A robot's wheel motor turns about this fixed axle, and six leads up to 3 mm thick must run inside it from the inboard end and come out between the inboard bearing and the stator. From the tyre's middle, outboard positive, its neighbours are a rocker's clamp from -74 to -46 mm, 20 mm wide with flat jaws 17 mm apart; a 20 mm bore roller to -30.5; a floating 6004 bearing from -28.5 to -16.5; stator and brake, bore 20 mm with a 6 mm key, from 3 to 29; a spacer; and a 6002 bearing from 37.5 to 46.5, where a washer and M6 screw clamp everything back to the stator with 8 kN. The tyre brings 700 N on a sill and the motor 20 N m, the inboard end must reach through a frame wall at -80 to -83 mm, and 400 are needed a year.

The axle is turned from C45. Its flats, keyway and lead exit are milled, its seats ground to g6, and the whole blackened.

A 26 mm collar from -15 to 3 mm takes the clamping force. The shaft steps down to 15 mm at 30.5 and ends at 46, half a millimetre inside the bearing's face, so the washer presses on the ring and not on the axle.

A 12 mm bore passes the leads in two rows of three. It stops close to the stator, which leaves solid metal for the M6 thread. The leads turn out through a 14 mm hole in the collar, where the section is thickest.

The keyway's round end lies in the collar, so the stator's narrow hub bears on the key's full sides. Two flats, 17 mm apart, stop the axle turning in the rocker. Bending is worst there: 700 N x 46 mm on the bored, flatted section gives about 54 MPa.

The part in FreeCAD (millimetres):

```python
"""Axle. The screw in its end clamps the outboard bearing, spacer, shim, brake and stator to the collar; the inboard bearing floats."""

import FreeCAD as App
import Part
from FreeCAD import Vector

TRACK = 392
ROCKER_X = 136
ROCKER_T = 28
AXLE_D, AXLE_FLATS, AXLE_BORE, COLLAR_D, JOURNAL_D = 20, 17, 12, 26, 15
FLATS_END, FLATS_L = ROCKER_X + ROCKER_T / 2 - TRACK / 2, 39
AXLE_END = FLATS_END - FLATS_L
COLLAR_Z = (-15, 3)
JOURNAL_Z = (30.5, 46)
AXLE_THREAD, AXLE_DRILL = 17, 20  # M6 in its end
EXIT_Z = -6
EXIT_D = 14
MOUTH_DEEP, MOUTH_CHAMFER = 7, 0.3  # seats a nylon bush, as the 14 mm exit does, to keep the leads off the steel edges
KEY_W, KEY_L, KEY_DEEP, KEY_Z = 6, 25, 3.5, 12.5  # its round end lies in the collar, so the stator bears on it for all its width
JOURNAL_PLAY = 0.02


def turned(profile):
    """A half section from (diameter, z) points."""
    points = [Vector(d / 2, 0, z) for d, z in profile]
    return Part.Face(Part.makePolygon(points + points[:1]))


AXLE_BORE_L = EXIT_Z + 5 - AXLE_END
INNER_SEAT, OUTER_SEAT = AXLE_D - JOURNAL_PLAY, JOURNAL_D - JOURNAL_PLAY
AXLE_PROFILE = [(AXLE_D - 1, AXLE_END), (INNER_SEAT, AXLE_END + 0.5), (INNER_SEAT, COLLAR_Z[0]), (COLLAR_D, COLLAR_Z[0]), (COLLAR_D, COLLAR_Z[1]), (INNER_SEAT, COLLAR_Z[1]),
                (INNER_SEAT, JOURNAL_Z[0] - 0.5), (AXLE_D - 1, JOURNAL_Z[0]), (OUTER_SEAT, JOURNAL_Z[0]), (OUTER_SEAT, JOURNAL_Z[1] - 0.5), (JOURNAL_D - 1, JOURNAL_Z[1])]

axle = turned([(0, AXLE_END), *AXLE_PROFILE, (0, JOURNAL_Z[1])]).revolve(Vector(0, 0, 0), Vector(0, 0, 1), 360)

top = Vector(0, 0, JOURNAL_Z[1])
axle = axle.cut(Part.makeCylinder(6 / 2, AXLE_THREAD, top, Vector(0, 0, -1)))  # M6
axle = axle.cut(Part.makeCylinder(5 / 2, AXLE_DRILL, top, Vector(0, 0, -1)))

end = Vector(0, 0, AXLE_END)
axle = axle.cut(Part.makeCylinder(AXLE_BORE / 2, AXLE_BORE_L, end))
axle = axle.cut(Part.makeCylinder(EXIT_D / 2, MOUTH_DEEP, end))
axle = axle.cut(Part.makeCone(EXIT_D / 2 + MOUTH_CHAMFER, EXIT_D / 2, MOUTH_CHAMFER, end))
for x in (-AXLE_FLATS / 2 - 4, AXLE_FLATS / 2):
    axle = axle.cut(Part.makeBox(4, AXLE_D, FLATS_L, Vector(x, -AXLE_D / 2, AXLE_END)))
axle = axle.cut(Part.makeCone(AXLE_BORE / 2, 0, 0.3 * AXLE_BORE, Vector(0, 0, AXLE_END + AXLE_BORE_L)))  # the drill's point

axle = axle.cut(Part.makeCylinder(EXIT_D / 2, COLLAR_D, Vector(0, 0, EXIT_Z), Vector(1, 0, 0)))

# DIN 6885
key_x, key_r = KEY_DEEP - AXLE_D / 2, KEY_W / 2
key_low, key_high = KEY_Z - KEY_L / 2, KEY_Z + KEY_L / 2
a = Vector(key_x, key_r, key_low + key_r)
b = Vector(key_x, key_r, key_high - key_r)
c = Vector(key_x, -key_r, key_high - key_r)
d = Vector(key_x, -key_r, key_low + key_r)
key = Part.Wire([
    Part.LineSegment(a, b).toShape(),
    Part.Arc(b, Vector(key_x, 0, key_high), c).toShape(),
    Part.LineSegment(c, d).toShape(),
    Part.Arc(d, Vector(key_x, 0, key_low), a).toShape(),
])
axle = axle.cut(Part.Face(key).extrude(Vector(-COLLAR_D / 2, 0, 0)))

result = axle.removeSplitter()
Part.show(result)
```
